A camera ball tilts between the two legs of a yoke. A motor holds one side; this part carries the other, and the camera's lead passes through it. All sizes in mm, measured inward from the outer face of the yoke's leg.

- Leg: 2.66 thick, with a 10.7 hole on the tilt axis and two M2.5 threads, 9 ahead of it and 9 behind.
- Bearing in the ball: 8 × 16 × 5, near face at 14.66. Its inner ring is 10.6 across.
- The lead's plug is 4.6 across and must pass.
- A dome's inside lies 12 outward of the leg, and the lead turns in that space.
- The ball hangs between the legs before this part goes in.
- Load: half of a 0.3 kg ball at 4 g, 6 N. 50 a year.

The ball is already in place, so the axle has to enter from outside and stop on a flange. All its faces but the two screw holes share one axis, which makes it a lathe part, drilled after turning; 6061 aluminium is ample for 6 N.

The flange is 24 mm across, wide enough for two screw heads on the 9 mm offsets, and only 2 mm thick, to leave the lead room to turn under the dome. Its holes are 2.8 mm.

Next comes a 10.6 mm shank. It centres in the leg's hole with 0.1 mm of play and ends at 14.66 mm, where its shoulder meets the bearing. Being no larger than the inner ring, it cannot rub on the outer one. The 8 mm journal fills the bearing's 5 mm width and has a small lead-in.

A 5.5 mm bore passes the plug and leaves a 1.25 mm wall at the journal. Both its mouths are rounded by 0.5 mm, since the lead, which bends at the outer one and twists as the ball tilts, would chafe on sharp edges.

The model, in CadQuery:

```python
"""Tilt axle."""

import cadquery as cq

BALL_HALF = 21
BALL_BOSS = 6
YOKE_THICK = 2.66
TILT_MOTOR = (33, 18, 6, 20, 2.5)
TILT_BEARING, TILT_RING, TILT_AXLE_SCREW, TILT_FLANGE = (8, 16, 5), 10.6, 9, (24, 2)
TILT_AXLE_BORE = 5.5
TILT_AXLE_MOUTH = 0.5  # rounding at both ends of the bore


def turned(profile):
    """A solid of revolution about Z from (diameter, z) corners."""
    return (
        cq.Workplane("XZ")
        .polyline([(d / 2, z) for d, z in profile])
        .close()
        .revolve(360, (0, 0, 0), (0, 1, 0))
    )


YOKE_INSIDE = BALL_HALF + TILT_MOTOR[1]
BEARING_FACE = BALL_HALF + BALL_BOSS
AXLE_SHANK = YOKE_INSIDE + YOKE_THICK - BEARING_FACE
AXLE_SCREWS = [(TILT_AXLE_SCREW, 0), (-TILT_AXLE_SCREW, 0)]
AXLE_PROFILE = [(TILT_FLANGE[0], -TILT_FLANGE[1]), (TILT_FLANGE[0], 0), (TILT_RING, 0), (TILT_RING, AXLE_SHANK), (TILT_BEARING[0], AXLE_SHANK), (TILT_BEARING[0], AXLE_SHANK + TILT_BEARING[2] - 0.3),
                (TILT_BEARING[0] - 0.6, AXLE_SHANK + TILT_BEARING[2]), (TILT_AXLE_BORE, AXLE_SHANK + TILT_BEARING[2]), (TILT_AXLE_BORE, -TILT_FLANGE[1])]

axle = (
    turned(AXLE_PROFILE)
    .edges("%CIRCLE")
    .edges(cq.selectors.RadiusNthSelector(0))
    .fillet(TILT_AXLE_MOUTH)  # spares the lead
    .faces("<Z")
    .workplane(origin=(0, 0, 0))
    .pushPoints([(v, u) for u, v in AXLE_SCREWS])
    .hole(2.8)
)

result = axle
```
